- Presses on a 22.2 mm steel tube, wall 1.2 mm, to lock a sliding tripod runner without denting the tube.
- Datum: the tube's surface under the clamp screw; heights are outward from it.
- An M6 screw pushes on a loose steel plate, 10.6 mm square and 3.04 mm thick, which this part must carry. The plate's outer face lies at 6.5 mm when tight.
- The screw's square nut, 10 x 10 x 5 mm, is fixed in the runner with its near face at 7.2 mm.
- Pocket in the runner: 18.4 mm across, from 1.5 to 9.8 mm high. Along the tube it is closed 11.2 mm from the screw's axis at one end and open at the other. Below it, a window 15.4 mm across, closed 9.7 mm from that axis, opens to the tube.
- Thrust up to 1,700 N.
- The pad must stay in place with the tube or the screw removed, and let the tube's end slide in past it.
- 20,000 a year.

The thrust has to reach a thin tube away from its crown, so this is a saddle with a relieved middle. A groove 0.6 mm deep leaves a land on each flank, about 2 mm across and 16.6 mm long. At 1,700 N they see roughly 1,700 / 66 = 26 MPa, which glass-filled nylon (PA6-GF30) takes.

A 22 x 18 mm flange starts 2.3 mm above the tube. With the tube out, it drops 0.8 mm on the pocket's ledges and goes no further. In the back, an 11 mm square seat holds the plate; its rim rises to 9 mm, 1.8 mm past the nut's near face, so the nut keeps the pad from sliding out.

Both ends of the saddle flare over about 1.1 mm, so that an entering tube pushes the pad back. All of it moulds with a straight pull.

The part in FreeCAD (millimetres):

```python
"""Runner pad."""

import math

import FreeCAD as App
import Part
from FreeCAD import Vector

LOWER_D = 22.2
PLAY = 0.4
RELIEF = 0.25
LEAD = 1.5
DRAFT = 1
NUT_SEAT = 11
RUNNER_PAD = (LOWER_D, 22, 18)
PAD_T = 3.5
PAD_H = 9
FLANGE = 1.5
FLANGE_AT = 2.3
PAD_WRAP, GROOVE_R, GROOVE_AT = 0.2, 0.375, 0.15  # in parts of the diameter

ORIGIN = Vector(0, 0, 0)
X = Vector(1, 0, 0)
Z = Vector(0, 0, 1)


def slab(length, width, height):
    """A block on the XY plane whose two ends along x are drafted."""
    inset = height * math.tan(math.radians(DRAFT))
    points = [
        Vector(-length / 2, -width / 2, 0),
        Vector(length / 2, -width / 2, 0),
        Vector(length / 2 - inset, -width / 2, height),
        Vector(-length / 2 + inset, -width / 2, height),
    ]
    face = Part.Face(Part.makePolygon(points + points[:1]))
    return face.extrude(Vector(0, width, 0))


def rounded(length, width, height):
    """A drafted block on the XY plane with conical corners."""
    radius = 1
    inset = height * math.tan(math.radians(DRAFT))
    x, y = length / 2 - radius, width / 2 - radius
    corner = Part.makeCone(radius, radius - inset, height, ORIGIN, Z, 90)
    parts = [slab(width, 2 * x, height).rotated(ORIGIN, Z, 90)]
    for angle, sx, sy in ((0, 1, 1), (90, -1, 1), (180, -1, -1), (270, 1, -1)):
        parts.append(corner.rotated(ORIGIN, Z, angle).translated(Vector(sx * x, sy * y, 0)))
    return slab(length, 2 * y, height).multiFuse(parts).removeSplitter()


def pad(d, length, width):
    """A saddle that bears on the tube with two lands. Its flange keeps it out of the empty bore; its back holds the plate and hooks over the nut."""
    r = (d + PLAY) / 2
    body = rounded(length, width, PAD_H - FLANGE_AT).translated(Vector(0, 0, FLANGE_AT))
    top = max(body.Faces, key=lambda face: face.CenterOfMass.z)
    body = body.makeFillet(0.8, top.Edges)

    saddle = rounded(length - 2 * FLANGE, width - 2 * FLANGE, FLANGE_AT + PAD_WRAP * d)
    saddle = saddle.rotated(ORIGIN, X, 180).translated(Vector(0, 0, FLANGE_AT))

    seat = slab(NUT_SEAT, NUT_SEAT, PAD_H - PAD_T)
    seat = seat.common(seat.rotated(ORIGIN, Z, 90))
    seat = seat.rotated(ORIGIN, X, 180).translated(Vector(0, 0, PAD_H))

    # the round cutters run towards -x, which puts their seams below the pad
    tube = Part.makeCylinder(r, 2 * length, Vector(length, 0, -r), -X)
    groove = Part.makeCylinder(
        GROOVE_R * 2 * r,
        2 * length,
        Vector(length, 0, GROOVE_AT * 2 * r - r),
        -X,
    )
    body = body.fuse(saddle).cut(seat).cut(tube).cut(groove)

    lead = Part.makeCone(
        r - RELIEF,
        r + 1,
        LEAD,
        Vector(-(length / 2 - FLANGE - LEAD), 0, -r),
        -X,
    )
    for angle in (180, 0):
        body = body.cut(lead.rotated(ORIGIN, Z, angle))  # the tube's end pushes the pad back
    return body.removeSplitter()


result = pad(*RUNNER_PAD)
Part.show(result)
```
